Six zinc plate lugs have to be joined to one brass terminal post inside a battery cell, by a part that carries 800 A for a moment, 133 A from each lug, and passes 12 N m of bolt torque from the post to the plates. The lugs are 6 mm thick and 22 mm wide, stand face to face at 20.5 mm pitch, and end level; taking their tops as datum, the post's foot begins 3 mm up, centred over the row, and is 48 mm long along the row and 28 mm wide, narrowing by 15° a side over its 6 mm height. Separators end 20 mm below the datum, the jar is 136 mm wide inside along the row, and the joint lies in dilute sulphuric acid and rises with the plates as they grow. The foundry has no lead; it should plan for 20,000 a year.

Joining six lugs and a post without bolts in acid calls for a bar cast round them all, in a steel mould. The foundry pours brass CC754S, but brass is poured far above zinc's melting point, so the joint can't be made in this pair. Brass goes in near 1000 °C; zinc melts near 420 °C and boils near 907 °C, so the lugs would melt, and could spit and fume. It mustn't be poured, even for a trial. For dry fit trials, print the bar in plastic as two halves, split along its middle, with the pockets 0.4 mm a side larger than drawn, and close them round the cold lugs and foot; a working cell needs lead for bar, lugs and post.

The bar's height comes from what it buries: 6 mm of lug, 3 mm of metal between, and 5 mm of the post's foot, so 14 mm. The foot stands 1 mm proud, so that no film of metal runs over it. Its dovetail and long shape lock it against pull and torque.

At 34 mm wide, the bar leaves 3 mm beside the foot and 6 mm beside each lug. At 115.5 mm long, it has 3.5 mm beyond the end lugs. Current isn't the limit: two lugs' 267 A pass a lug pocket through 446 - 132 = 314 mm², or 0.85 A/mm². The faces lean 3° from a parting line along the middle.

The model, in OpenSCAD:

```openscad
// Positive strap. z = 0 is its underside, 6 mm below the lugs' tops.

$fn = 96;

CAST_DRAFT = 3;
TRIM_GAP = 0.1;  // room for a trimmed edge or gate
POSITIVES = 6;
PLATE_PITCH = 20.5;
TOP_BAR_T = 6;
LUG_W = 22;
LUG_DIP = 6;
STRAP_W = 34;
STRAP_H = 14;
STRAP_END = 3.5;
STRAP_EDGE_R = 2;
// the post's dovetail foot, which stands proud of the strap
KEY_L = 48;
KEY_W = 28;
KEY_H = 6;
KEY_DIP = 5;
KEY_FLARE = 15;
POSITIVE_X = [for (i = [0 : POSITIVES - 1]) (i - (POSITIVES - 1) / 2) * PLATE_PITCH];

span = 2 * POSITIVE_X[POSITIVES - 1] + TOP_BAR_T;

// How far a drafted wall moves in over its height.
function lean(height, angle = CAST_DRAFT) = abs(height) * tan(angle);

// The strap's outside, drafted both ways from the mould's parting plane at y = 0.
module strap_blank() {
    x = span / 2 + STRAP_END - STRAP_EDGE_R;
    hull()
        for (cx = [-x, x], cz = [STRAP_EDGE_R, STRAP_H - STRAP_EDGE_R], side = [-1, 1])
            translate([cx, 0, cz])
                rotate([90 * side, 0, 0])
                    cylinder(h = STRAP_W / 2, r1 = STRAP_EDGE_R, r2 = STRAP_EDGE_R - lean(STRAP_W / 2));
}

// A plate's lug, centred on the strap's underside and drafted both ways from x = 0.
module lug() {
    h = 2 * (LUG_DIP + TRIM_GAP);
    inset = 2 * lean(TOP_BAR_T / 2);
    for (side = [0, 1])
        mirror([side, 0, 0])
            rotate([90, 0, 90])
                linear_extrude(TOP_BAR_T / 2, scale = [1 - inset / LUG_W, 1 - inset / h])
                    square([LUG_W, h], center = true);
}

// The post's foot keys it in the strap against the bolt's torque and the cable's pull.
module post_key() {
    x = (KEY_L - KEY_W) / 2;
    hull()
        for (cx = [-x, x])
            translate([cx, 0, 0])
                cylinder(h = KEY_H, r1 = KEY_W / 2, r2 = KEY_W / 2 - lean(KEY_H, KEY_FLARE));
}

difference() {
    strap_blank();
    translate([0, 0, STRAP_H - KEY_DIP - TRIM_GAP])
        post_key();
    for (x = POSITIVE_X)
        translate([x, 0, 0])
            lug();
}
```
